Four connections of a white robot arm have eight countersunk M3 screws each, and we want them covered: no dust, no coolant, nothing for a sleeve to catch on. Technicians must be able to uncover the screws by hand and put the same cover back.

Datum is the end face of the connection. The screws sit 7.2 mm from it, in a turned seat 73 mm across, and their countersinks are 7.5 mm wide. Between two of them, at the same distance from the face, sits a 3 mm dowel with a slip fit, and the cover has to keep it in. The seat ends at 12 mm, against a shoulder 76 mm across. On two of the four, the first 2.5 mm from the face belong to a rubber seal on the neighbouring part, and a coaxial barrel of 88 mm stands next to the connection; the cover has to pass over that barrel. There is no load but its own grip. Indoors, 5 to 40 °C. 800 a year, in white.

A plain elastic ring does it, with no clip and no glue. Silicone stretches far and springs back. The ring is cut from tube, so it needs no mould.

The bore is 71.5 mm on a 73 mm seat. That 2% stretch is what holds it. To come off over the 88 mm barrel it stretches 23%, which a hand can manage.

It is 9 mm long and lies from 3 to 12 mm behind the face. That covers the countersinks, which run from about 3.5 to 11, butts on the shoulder, and leaves 0.5 mm to the neighbouring seal. The outside is 77 mm as cut. Once stretched on, the ring stands about 1 mm proud of the shoulder, enough for a fingertip to roll it off.

CAD program (build123d, mm):

```python
"""Small band. z = 0 is the end face of the connection, and z points out of it; the joint's sizes below have an origin of their own."""

from functools import cache
from typing import NamedTuple
from build123d import *

BOARD_T = 1.6
STRETCH = 0.0205
GASKET_FITTED = 1
BAND_T = 1.5
BAND_PROUD = 0.5
SEAL_LIP = 2.5


class Joint(NamedTuple):
    """One size of joint. The origin is where the port's axis meets the barrel's; z runs to the output, x out of the port."""
    name: str
    barrel: float  # outside diameter
    front: float
    rear: float
    cap_top: float
    cap_wall: float
    cap_edge: float
    reach: float  # to the port's face
    port: float  # outside diameter
    socket: tuple  # diameter, depth
    port_screws: tuple  # count, thread, length
    port_screw_depth: float  # from the port's face
    dowel: tuple  # that clocks the port: diameter, length
    blend: float
    seat: float  # of the gear
    flange: tuple  # what the gear's screws hold: diameter, thickness, bolt circle, thread, screw length
    output: tuple  # the face that takes the hub: z, bolt circle, count of screws, thread, screw length
    drive_end: tuple  # the gear's face that takes the rotor shaft: z, bolt circle, length of the holes in the shaft, screw length
    sleeve: tuple  # round the motor, where the cable passes: radius, z of its front end
    stator: tuple  # diameter, bore, stack length, end winding, bare rim, z of the shoulder
    rotor_bore: float
    shaft: tuple  # journal diameter, bore
    bearing: tuple  # outside diameter, width
    plate: tuple  # z of its seat, diameter, thickness, bolt circle, thread, screw length
    notch: tuple  # inner radius, width
    brake: tuple  # diameter, thickness, bolt circle, thread, screw length
    tube: tuple  # diameter in its bush, bore
    posts: tuple  # length under the board, and over it
    board: float  # diameter

    @property
    def mate(self):  # z of the next link's port face
        return self.front + SEAL_LIP

    @property
    def face(self):
        return self.output[0]

    @property
    def gear_end(self):
        return self.drive_end[0]

    @property
    def step(self):  # diameter and length of the band's seat on the port
        return self.port - 2 * BAND_T, self.reach - self.barrel / 2 - (2 if self.barrel > 100 else 1)

    @property
    def brake_z(self):
        return self.plate[0] - self.plate[2]

    @property
    def ring_z(self):  # rear face of the motor's encoder ring
        return self.brake_z - self.brake[1] - 2.7

    @property
    def tube_z(self):  # rear face of the output's encoder ring; the reader lies between the two
        return self.ring_z - 4.5

    @property
    def rim_z(self):  # of the cap
        return self.rear - GASKET_FITTED

    @property
    def board_z(self):
        return self.brake_z - self.posts[0]

    @property
    def well_z(self):  # underside of the cap's screw wells
        return self.board_z - BOARD_T - self.posts[1]


SMALL = Joint("Small", barrel=88, front=43, rear=-40, cap_top=-64.5, cap_wall=2, cap_edge=5, reach=57, port=76, socket=(66, 13.5), port_screws=(8, 3, 8), port_screw_depth=7.2, dowel=(3, 6), blend=3,
              seat=30, flange=(84, 7, 74, 3, 12), output=(50, 40, 12, 3, 10), drive_end=(-5.5, 25.5, 12.5, 16), sleeve=(36, 18),
              stator=(60, 43, 10, 4.5, 1.8, -16), rotor_bore=33, shaft=(17, 15), bearing=(23, 4), plate=(-22, 80, 6.5, 67, 3, 12), notch=(23, 14),
              brake=(58, 11, 51, 2.5, 16), tube=(14, 12), posts=(22, 8), board=75)


def section(points, plane=Plane.XZ):
    """A closed outline; on the XZ plane its points are (radius, z)."""
    with BuildSketch(plane) as s:
        Polygon(*points, align=None)
    return s.sketch


def ring_profile(outer, bore, z0, z1):
    return [(bore / 2, z0), (outer / 2, z0), (outer / 2, z1), (bore / 2, z1)]


def stretched(d):
    """The bore of a band or cuff that grips on d."""
    return round(d * (1 - STRETCH), 1)


def band_bore(j):
    return stretched(j.step[0])


def band_span(j):
    return -j.step[1], -SEAL_LIP - 0.5


@cache
def band(j):
    with BuildPart() as part:
        revolve(section(ring_profile(j.port + 2 * BAND_PROUD, band_bore(j), *band_span(j))), Axis.Z)
    return part.part


result = band(SMALL)
```
